Where a motor's lead leaves the body, this piece covers the wires and anchors the lead. It sits on the motor's flat wall; y runs back along the wall and z away from it.
- Wire hole in the wall at (0, 16), with a bush flange 12 mm across and 0.6 mm high. The motor body ends at y 24.5.
- M2.5 × 8 screws at (±11.8, 16), heads 4.5 × 2.5 mm.
- Lead: 8.4 mm, leaving forward with its axis at z 6.7. A crimped ring on it, 10.6 mm across, lies from y 5.15 to 7.65.
- Rubber grommet round the lead: arch of R6 about the lead's axis, flange 15 mm wide, 7.2 high, from y 2.0 to 3.5.
- The lead may be pulled or pushed with 60 N.
- Ambient −10 to 40 °C on a motor 80 K warmer; 5,000 a year.

The pull goes through the crimped ring, so the block needs two strong stops and otherwise only a thin cover. I mould it in PA6-GF30, open toward the motor so that it drops over the finished lead.

Two ribs, 1.5 mm thick, stand 0.1 mm in front of the ring and behind it. Their 8.6 mm slots pass the lead but overlap the 10.6 mm ring by 1 mm a side, so the rubber takes no pull. The front wall, 1.8 mm thick, has an R6 arch for the grommet and traps its flange.

A hump 14.5 mm high covers the lead. The shoulders are only 7.2 mm high, and their screw seats lie at 4.2 mm, so the screws reach 3.8 mm into the motor's wall. Pockets under the shoulders leave a 1.8 mm skin, to avoid sinks. The block is 31 mm wide and ends flush with the motor body at y 24.5.

The part in CadQuery (millimetres):

```python
"""Outlet block. Stands on z = 0, with its front on y = 0."""

from math import radians, tan
import cadquery as cq

BLOCK_W, BLOCK_LENGTH = 31, 24.5
BLOCK_SHOULDER, BLOCK_HEIGHT = 7.2, 14.5
HUMP_FOOT, HUMP_TOP, HUMP_LENGTH = 22, 13.6, 20
BLOCK_WALL, BLOCK_BLEND = 1.8, 0.9
BLOCK_POCKET = (5.3, 3)
BLOCK_SCREW_X, BLOCK_SCREW_ALONG = 11.8, 16
ARCH_R, ARCH_HEIGHT, LEAD_D = 6, 6.7, 8.4
GROMMET_FLANGE = (15, 1.5)
CRIMP_RING_WIDTH, RING_PLAY = 2.5, 0.1
ANCHOR_RIB, ANCHOR_SLOT = 1.5, LEAD_D + 0.2


def arch(r, length):
    """The room of an arch over the lead, from the front of the outlet block to y = length."""
    lean = ARCH_HEIGHT * tan(radians(3.5))
    return (
        cq.Workplane("XZ")
        .moveTo(-r, ARCH_HEIGHT)
        .lineTo(-r - lean, 0)
        .lineTo(r + lean, 0)
        .lineTo(r, ARCH_HEIGHT)
        .threePointArc((0, ARCH_HEIGHT + r), (-r, ARCH_HEIGHT))
        .close()
        .extrude(-length)
    )


def plan(w, front, back, z, corner=0, x=0):
    """A rectangle across the outlet block, at height z."""
    outline = cq.Sketch().rect(w, back - front)
    if corner:
        outline = outline.vertices().fillet(corner).reset()
    return outline.moved(cq.Location(cq.Vector(x, (front + back) / 2, z)))


def loft(*plans):
    """The solid with flat sides through the plans."""
    return cq.Workplane("XY").placeSketch(*plans).loft(ruled=True)


BLOCK_SCREWS = [(i * BLOCK_SCREW_X, BLOCK_SCREW_ALONG) for i in (-1, 1)]
BLOCK_ROOM_W = 16.4
FLANGE_Y = BLOCK_WALL + 0.2
RING_Y = FLANGE_Y + GROMMET_FLANGE[1] + ANCHOR_RIB + 1.5 * RING_PLAY
ANCHOR_RIBS = [RING_Y - RING_PLAY - ANCHOR_RIB, RING_Y + CRIMP_RING_WIDTH + RING_PLAY]

lean = tan(radians(1))
low, high, roof = BLOCK_SHOULDER * lean, BLOCK_HEIGHT * lean, BLOCK_HEIGHT - BLOCK_WALL + 0.2
back = BLOCK_LENGTH - BLOCK_WALL

# Ribs in front of the crimp ring and behind it
rib_lean = roof * tan(radians(0.6))
ribs = cq.Workplane("YZ")
for y in ANCHOR_RIBS:
    ribs = ribs.polyline(
        [(y, roof), (y + rib_lean, 0), (y + ANCHOR_RIB - rib_lean, 0), (y + ANCHOR_RIB, roof)]
    ).close()
ribs = ribs.extrude(BLOCK_W / 2, both=True).cut(arch(ANCHOR_SLOT / 2, BLOCK_LENGTH))

# Room for the wires
room = (
    loft(
        plan(BLOCK_ROOM_W, BLOCK_WALL, back, 0, BLOCK_BLEND),
        plan(BLOCK_ROOM_W - 2 * low, BLOCK_WALL + low, back - low, BLOCK_SHOULDER, BLOCK_BLEND),
        plan(HUMP_TOP - 2.2, BLOCK_WALL + high, HUMP_LENGTH - 0.8, roof, BLOCK_BLEND),
    )
    .faces(">Z")
    .edges()
    .fillet(BLOCK_BLEND / 2)
    .cut(ribs)
)

block = loft(
    plan(BLOCK_W, 0, BLOCK_LENGTH, 0),
    plan(BLOCK_W - 2 * low, low, BLOCK_LENGTH - low, BLOCK_SHOULDER),
)
hump = loft(
    plan(HUMP_FOOT, low, BLOCK_LENGTH - low, BLOCK_SHOULDER),
    plan(HUMP_TOP, high, HUMP_LENGTH, BLOCK_HEIGHT),
)
block = block.union(hump).cut(room)

# Pockets that keep the shoulders thin
for side in (-1, 1):
    for front, end in ((BLOCK_WALL, BLOCK_SCREW_ALONG - 4), (BLOCK_SCREW_ALONG + 4, back)):
        pocket = (
            cq.Workplane("XY")
            .placeSketch(plan(4, front, end, 0, BLOCK_BLEND, x=side * (BLOCK_W / 2 - BLOCK_WALL - 2)))
            .extrude(BLOCK_SHOULDER - BLOCK_WALL, taper=1)
            .faces(">Z")
            .edges()
            .fillet(BLOCK_BLEND / 2)
        )
        block = block.cut(pocket)

block = block.cut(arch(ARCH_R, BLOCK_WALL + 0.4))

seat = BLOCK_SHOULDER - BLOCK_POCKET[1]
head_r = (BLOCK_POCKET[0] + 0.25) / 2
seat_r = head_r - (BLOCK_HEIGHT - seat) * tan(radians(0.7))
screw_hole = (
    cq.Workplane("XZ")
    .polyline([(0, 0), (1.5, 0), (1.42, seat), (seat_r, seat), (head_r, BLOCK_HEIGHT), (0, BLOCK_HEIGHT)])
    .close()
    .revolve(360, (0, 0, 0), (0, 1, 0))
)
for x, y in BLOCK_SCREWS:
    block = block.cut(screw_hole.translate((x, y, 0)))

result = block
```
